This is the right wall of an electronics box on a tracked robot. It locates eight panels, 50 sets a year. Coordinates are (y rearward, z up), with z from the floor's underside. Tabs are 12 mm long unless noted and stand out 3 mm.

- Floor, z 0 to 3: tabs at y −70, −15, 35, 80
- Roof, z 77 to 80: y −20, 30, 80
- Shelf, z 41 to 43: y −20, 30, 85
- Camera base, z 27.5 to 29.5: y −59
- Rear, y 108 to 111: z 22, 58
- Front, y −100.5 to −97.5: z 21, 53
- Sloping panel, 2 thick: outer face falls forward at 18° from (−51, 79.5); tabs 11 and 39 down it
- Name strip, 3 thick: one 4 mm tab at (−93.5, 7), falling rearward at 45°

Roof, shelf and sloping panel must pull out sideways; the others stay. Tracks run 9.5 below the floor. A hand may lean on the roof with 100 N.

Everything this wall does is in one plane, so it is a flat piece of 3 mm acrylic cut by laser. All 18 slots come from the same cut, which keeps the panels square to each other. The tabs, 3 mm long, end flush with the outer face.

Each slot is 0.3 mm larger than its tab both ways. That lets the loose panels slide out and leaves room for cement at the fixed ones. Laser cutting leaves stress in the edges, and cement would craze them, so the wall is annealed at 80 °C after cutting and before any panel is cemented in.

A slot needs material all round it, so the wall reaches past the panels: 3 mm beyond front, rear and roof, and 2 mm below the floor. The narrowest web, under the floor's slots, is 1.85 mm. The lower edge still clears the tracks by 7.5 mm.

The outline follows the sloping panel and the name strip at the front. Its large corners have a radius of 10 mm and the front ones 4 mm.

The model, in build123d:

```python
"""Right side."""

import math
from build123d import *

LIGHT = 2
THIN = 3
SLOT_PLAY = 0.3
DECK_Z = 52
SPACER_L = 17.5
BOX_Z = DECK_Z + SPACER_L
BOX_H = 80
SKIRT = 2
SIDE_H = 85
REAR, ROOF_FRONT, FRONT = 108, -51, -97.5  # inner faces of rear and front panel, edge of the roof
SIDE_LIP, SIDE_CORNER, TAB = 3, 10, 12
SLOPE = 18
SLOPE_TOP = 79.5
FRONT_LOW = 8.8
STRIP_W = (FRONT_LOW - THIN) * math.sqrt(2)
STRIP_TAB = 4
FLOOR_FRONT = FRONT + FRONT_LOW - THIN
SHELF_Z, CAMERA_BASE_Z = 41, 27.5
FLOOR_TABS, ROOF_TABS, SHELF_TABS = (-70, -15, 35, 80), (-20, 30, 80), (-20, 30, 85)
REAR_TABS, FRONT_TABS, SLOPE_TABS, CAMERA_BASE_TABS = (22, 58), (21, 53), (11, 39), (-59,)


def toward(start, length, angle):
    """The point that lies length from start, at angle."""
    return start[0] + length * math.cos(math.radians(angle)), start[1] + length * math.sin(math.radians(angle))


def on(place, points, z=0):
    return [place * Pos(x, y, z) for x, y in points]


BOX = Pos(0, 0, BOX_Z)
SLOPE_AT = BOX * Pos(0, ROOF_FRONT, SLOPE_TOP) * Rot(SLOPE, 0, 0) * Pos(0, 0, -LIGHT)  # its inner face
STRIP_AT = BOX * Pos(0, FRONT, FRONT_LOW) * Rot(-45, 0, 0) * Pos(0, STRIP_W / 2, 0)


def around(*circles, mode=Mode.ADD):
    """An outline that runs anticlockwise round circles (x, y, r) on their tangents; r = 0 is a corner, r < 0 a hollow."""
    pairs = list(zip(circles, circles[1:] + circles[:1]))
    normals = [math.degrees(math.atan2(b[1] - a[1], b[0] - a[0]) - math.acos((a[2] - b[2]) / math.dist(a[:2], b[:2]))) for a, b in pairs]
    with BuildSketch(mode=Mode.PRIVATE) as shape:
        with BuildLine():
            for (a, b), before, after in zip(pairs, normals, normals[1:] + normals[:1]):
                Line(toward(a, a[2], before), toward(b, b[2], before))
                sweep = (after - before) % 360 if b[2] > 0 else -((before - after) % 360)
                if b[2]:
                    ThreePointArc(*[toward(b, b[2], before + k * sweep / 2) for k in range(3)])
        make_face()
    add(shape.sketch, mode=mode)


def window(x, y, wide, high, angle=0, corner=0):
    with Locations(Location((x, y), angle)):
        RectangleRounded(wide, high, corner, mode=Mode.SUBTRACT) if corner else Rectangle(wide, high, mode=Mode.SUBTRACT)


def side_outline():
    """A side panel as (y, height), with a slot for every tab."""
    front, rear, top = FRONT - THIN - SIDE_LIP, REAR + THIN + SIDE_LIP, SIDE_H - SKIRT
    brow = top - (ROOF_FRONT - front - 4) * math.tan(math.radians(SLOPE))
    around((front + 4, FRONT_LOW, 4), (FLOOR_FRONT - 2, 4 - SKIRT, 4), (rear - SIDE_CORNER, SIDE_CORNER - SKIRT, SIDE_CORNER), (rear - SIDE_CORNER, top - SIDE_CORNER, SIDE_CORNER),
           (ROOF_FRONT + 2, top - SIDE_CORNER, SIDE_CORNER), (front + 4, brow - 4, 4))
    long, thin, light = TAB + SLOT_PLAY, THIN + SLOT_PLAY, LIGHT + SLOT_PLAY
    for tabs, z, t in (FLOOR_TABS, THIN / 2, thin), (ROOF_TABS, BOX_H - THIN / 2, thin), (SHELF_TABS, SHELF_Z + LIGHT / 2, light), (CAMERA_BASE_TABS, CAMERA_BASE_Z + LIGHT / 2, light):
        for y in tabs:
            window(y, z, long, t)
    for tabs, y in (REAR_TABS, REAR + THIN / 2), (FRONT_TABS, FRONT - THIN / 2):
        for z in tabs:
            window(y, z, thin, long)
    for tab in on(SLOPE_AT, [(0, -s) for s in SLOPE_TABS], LIGHT / 2):
        window(tab.position.Y, tab.position.Z - BOX_Z, long, light, SLOPE)
    tab = STRIP_AT * Pos(0, 0, THIN / 2)
    window(tab.position.Y, tab.position.Z - BOX_Z, STRIP_TAB + SLOT_PLAY, thin, -45)


with BuildPart() as side:
    with BuildSketch():
        side_outline()
    extrude(amount=THIN)

result = side.part
```
